Job: the part that carries the flux of a ring magnet, which pulls on a thrust disc and holds a 12 kg rotor up. Two face the disc from opposite sides in each pump, so 800 a year, all to one drawing.

From the pole face: the disc is 72 mm across and 0.4 mm away, or 0.6 mm from the upper yoke while the rotor rests on its bearings, from where it must be lifted. Its 31 mm hub, or a 28 mm nut, spins in the middle and can shift 0.4 mm. The coil gets 1.6 A.

Round it is a 97 mm bore. Four M5 screws pass through on an 84 mm circle at 100°, 170°, 290° and 340°. Lead bundles pass at 45°, 135°, 225° and 315°, in ways 7 mm wide from radius 38.5 mm outward; the coil's own leads join the one at 45°.

The back, at most 20 mm away, holds either a 47 mm bearing's outer ring, without touching its inner ring, or a sensor and a strip bridge. These have M3 screws on a 72 mm circle, at 22.5° and 202.5°, and at 0° and 180°. Vacuum, dry nitrogen.

The rotor's 118 N is a nearly steady pull, so solid mild steel serves and can be turned; S235 carries the flux well below saturation.

The coil lies in a groove from 44 to 62 mm diameter, 12.5 mm deep. At 0.8 T the inner pole, 665 mm² down to the 33 mm bore, pulls 170 N. The outer pole adds about 105 N at lower density. That takes about 415 ampere-turns, or 260 turns at 1.6 A. But across the 0.6 mm at rest these pull only about 122 N, and the steel's own share of the ampere-turns uses up the 4 N to spare. So the coil needs 300 turns: 480 ampere-turns lift with about 163 N, and in 0.5 mm wire they fit the groove. The yoke is 18 mm thick, which leaves 5.5 mm of iron behind the coil, or 4 mm at the bridge's seats.

The 33 mm bore clears the hub by 1 mm. At the back a recess of 42 mm, 1 mm deep, frees the bearing's inner ring while the face holds the outer one. Notches open to the rim let the yoke slide past leads already in place. A 3 mm slot takes the coil's leads to the notch at 45°. Two seats, 1.5 mm deep, locate the bridge's feet.

The part in CadQuery (millimetres):

```python
"""Axial yoke. Its back lies on z = 0, and the pole face looks up at z = 18."""

from math import cos, radians, sin
import cadquery as cq

PITCH = {3: 0.5, 4: 0.7, 5: 0.8, 6: 1, 8: 1.25, 16: 2}
CLEAR = {3: 3.4, 4: 4.5, 5: 5.5, 6: 6.6, 8: 9, 16: 17}


def circle(pcd, n, start=0):
    return [(pcd / 2 * cos(a), pcd / 2 * sin(a)) for a in (radians(start + 360 * k / n) for k in range(n))]


TIE_BOLTS = [circle(84, 1, a)[0] for a in (100, 170, 290, 340)]  # unevenly spaced, so that each yoke goes in one way only
DUCT_R = 42
DUCT_AS = range(45, 360, 90)
DUCT_SLOT = 7
LOW_BEARING = (25, 47, 12)
YOKE_D = 95
YOKE_H = 18
YOKE_BORE = 33
LEAD_SLOT = 3
SENSOR_BOLTS = circle(72, 2, 22.5)
COIL_ROOM = (62, 44, 12.5)  # outer and inner diameter, depth
LEAD_START_R = 29
BRIDGE_BOLTS = circle(72, 2)
BRIDGE_SPAN = 52
BRIDGE_T = 1
FOOT_SEAT_W, FOOT_SEAT_H = 8, 1.5
SENSOR_TAP = (3, 7.5)


def core_depth(d, depth):
    return depth + 3 * PITCH[d]


def tapped(places, d, depth):
    """Thread and core of blind tapped holes, from the underside up."""
    thread = cq.Workplane("XY").pushPoints(places).circle(d / 2).extrude(depth)
    core = cq.Workplane("XY").pushPoints(places).circle((d - PITCH[d]) / 2).extrude(core_depth(d, depth))
    return thread.union(core)


yoke = cq.Workplane("XY").circle(YOKE_D / 2).circle(YOKE_BORE / 2).extrude(YOKE_H)
yoke = yoke.cut(cq.Workplane("XY").circle((LOW_BEARING[1] - 5) / 2).extrude(1))

outer, inner, depth = COIL_ROOM
yoke = yoke.cut(cq.Workplane("XY", origin=(0, 0, YOKE_H)).circle(outer / 2).circle(inner / 2).extrude(-depth))

yoke = yoke.cut(cq.Workplane("XY").pushPoints(TIE_BOLTS).circle(CLEAR[5] / 2).extrude(YOKE_H))

# ways for the leads, from a round end at DUCT_R out through the rim
notches = (
    cq.Workplane("XY")
    .polarArray(DUCT_R + DUCT_SLOT, DUCT_AS[0], 360, len(DUCT_AS))
    .slot2D(3 * DUCT_SLOT, DUCT_SLOT)
    .extrude(YOKE_H)
)
yoke = yoke.cut(notches)

# the way out for the coil's leads
lead_way = (
    cq.Workplane("XY", origin=(0, 0, YOKE_H))
    .polarArray((DUCT_R + LEAD_START_R) / 2, DUCT_AS[0], 360, 1)
    .slot2D(DUCT_R - LEAD_START_R + LEAD_SLOT, LEAD_SLOT)
    .extrude(-LEAD_SLOT)
)
yoke = yoke.cut(lead_way)

# seats for the lead bridge's feet
heel, toe = (BRIDGE_SPAN - BRIDGE_T) / 2, BRIDGE_BOLTS[0][0]
foot_seats = (
    cq.Workplane("XY")
    .rarray(heel + toe, 1, 2, 1)
    .slot2D(toe - heel + FOOT_SEAT_W, FOOT_SEAT_W)
    .extrude(FOOT_SEAT_H)
)
yoke = yoke.cut(foot_seats)

yoke = yoke.cut(tapped(SENSOR_BOLTS + BRIDGE_BOLTS, *SENSOR_TAP))

result = yoke
```
